Three of these seat a wafer pod of up to 9.5 kg on a load port's round-ended 12 mm pins, about 31 N on each: a 90 degree groove, its apex 14.5 mm above the pins' feet, must take pins anywhere along 28 mm of its length and catch one that is 6 mm off to the side. With heights from the pins' feet, two 9 mm shell bosses with 3.4 mm holes end 10 mm up, 20 mm to either side of the groove's middle, and on their far sides shell ribs start 12.5 mm up. The part passes, without touching, through a base plate opening of 57.2 x 33.2 mm that widens at mid-length to 55.2 mm over two 15.2 mm round ends; it must stay off the port's surface, earth the pod through the pins and survive repeated docking, washing and 70 C, at 60,000 pieces a year.

At every docking the pins slide along the flanks, and the pod's charge leaves through them. That calls for carbon-filled PEEK, moulded over a polished core that forms the V. With 31 N on a pin, each flank takes 31 / (2 x cos 45) = 22 N.

The mouth is 25 mm wide, which leaves 6.5 mm on either side of a 12 mm pin. The groove is 51 mm long inside. Pins 28 mm apart then have about 5 mm to spare at each end. Its roof follows the V with a wall of about 2.5 mm, so there is no thick section to sink.

Two 14 mm ears carry sockets, 2 mm deep, for the shell's bosses. One has 0.1 mm of play and locates; the other has 0.4 mm and only keeps the part from turning. The underside lies 2 mm above the pins' feet, and the screw heads are sunk another 2 mm.

CAD program (CadQuery, mm):

```python
"""Locating groove. SEMI E57 locating groove: a 90 degree roof with two ears, whose sockets fit on bosses of the shell."""

from math import radians, tan
import cadquery as cq

DRAFT = 0.6
SIDES = (1, -1)
DATUM = -2  # SEMI E57: plane at the feet of the load port's pins; the base stays clear of it, so that only the grooves bear
APEX = DATUM + 14.5  # SEMI E57: 90 degree grooves
LARGE_SCREW = (4.2, 13, 8, 3.5)
CLEAR = 0.4
SEAT = 2.5
BOSS_D = 9
BASE_RIB_H = 8
GROOVE_L, GROOVE_W, GROOVE_WALL, EAR_Y, EAR_D = 56, 32, 2.5, 20, 14


def lean(height, angle=DRAFT):
    return height * tan(radians(angle))


def peg(d, y, z0, z1, draft=DRAFT):
    """A round boss or cored hole, d across at z0, that narrows toward z1."""
    h = z1 - z0
    return cq.Workplane(obj=cq.Solid.makeCone(d / 2, d / 2 - lean(h, draft), h, pnt=cq.Vector(0, y, z0)))


def roof(length, width, z0, z1, tip):
    """A roof along x, tip across at its ridge, with ends that lean in by 1."""
    return cq.Workplane("XZ", origin=(0, 0, z0)).wedge(
        length, z1 - z0, width,
        1, (width - tip) / 2, length - 1, (width + tip) / 2,
        centered=(True, False, True),
    )


land, top = 2, BASE_RIB_H + 2
groove = (
    cq.Workplane("XY")
    .box(GROOVE_L, GROOVE_W, land, centered=(True, True, False))
    .union(cq.Workplane("XY").rect(3, 2 * EAR_Y).extrude(BASE_RIB_H, taper=DRAFT))
    .union(roof(GROOVE_L, GROOVE_W - 2 * land, land, APEX + GROOVE_WALL, 2))
    .cut(roof(GROOVE_L - 2 * GROOVE_WALL, 2 * APEX, 0, APEX, 0))
)
for s, play in zip(SIDES, (0.1, 0.4)):  # one socket locates, the other keeps it from turning
    y = s * EAR_Y
    screw = cq.Workplane("XY").center(0, y).circle((LARGE_SCREW[0] + CLEAR) / 2).extrude(top, both=True)
    groove = (
        groove.union(peg(EAR_D, y, 0, top))
        .cut(peg(BOSS_D + play, y, BASE_RIB_H, top, -DRAFT))
        .cut(peg(BOSS_D, y, 0, BASE_RIB_H - SEAT))
        .cut(screw)
    )

result = groove
```
